Fingers tighten the two lid clamps of a heated vacuum chamber by a grip on top of each brass clamp nut, so 30 machines a year need 60 grips. The nut ends in a 25 mm shoulder with a knurled spigot, 16.08 mm across and 10 mm long, and runs on an M8 bolt that must pull with 1.15 kN. When released, the bolt drops forward about a pivot 25 mm above the deck and has to lie level, and the nut may reach 150 °C.

A grip on a hot nut should conduct little heat and must not soften. Phenolic laminate does both, and sixty a year are quickly turned from rod, without a mould. The rod is a glass-cloth grade rated for at least 150 °C, since the common paper and cotton grades bear only about 120 °C in long service. Its glass calls for carbide tools and dust extraction.

The bolt needs about 0.2 x 1150 N x 8 mm = 1.8 N·m. Across a diameter of 46 mm that is 40 N at each side of the rim, which thumb and fingers can give. A much larger knob would not fit: its radius of 23 mm leaves 2 mm to the deck when the bolt lies level.

The socket is 16 mm wide, so the knurl bites by 0.08 mm on the diameter and carries the torque without glue or a screw. It is 10.5 mm deep, half a millimetre more than the spigot, so the knob seats on the nut's shoulder. With a total height of 15 mm, 4.5 mm of laminate cover the metal on top. The rim is plain, with 0.8 mm chamfers.

The knob is not safe for bare fingers while the chamber is hot. The laminate on top and the half millimetre of air under it pass about 33 W/(m²·K), and the room carries off only about 10, so over a nut at 150 °C the top settles at up to 20 + 130 x 33 / 43 = 120 °C. It is therefore turned hot only in gloves rated for 150 °C, which also guard against the bare brass below. A pair goes with each machine, and the manual's author is asked to call for them. The deck's designer is asked for a hot-surface sign, 50 mm wide, beside each clamp, where the lowered knob doesn't cover it.

The model, in CadQuery:

```python
"""Clamp knob, of phenolic glass-cloth laminate rated for at least 150 C; turned hot only in gloves."""

import cadquery as cq

KNOB_D = 46
KNOB_H = 15
NUT_SPIGOT = 16
KNOB_SOCKET = 10.5

knob = cq.Workplane("XY").circle(KNOB_D / 2).extrude(KNOB_H).faces("<Z or >Z").edges().chamfer(0.8)
socket = cq.Workplane("XY").circle(NUT_SPIGOT / 2).extrude(KNOB_SOCKET)

result = knob.cut(socket).faces("<Z").edges(cq.selectors.RadiusNthSelector(0)).chamfer(0.5)
```
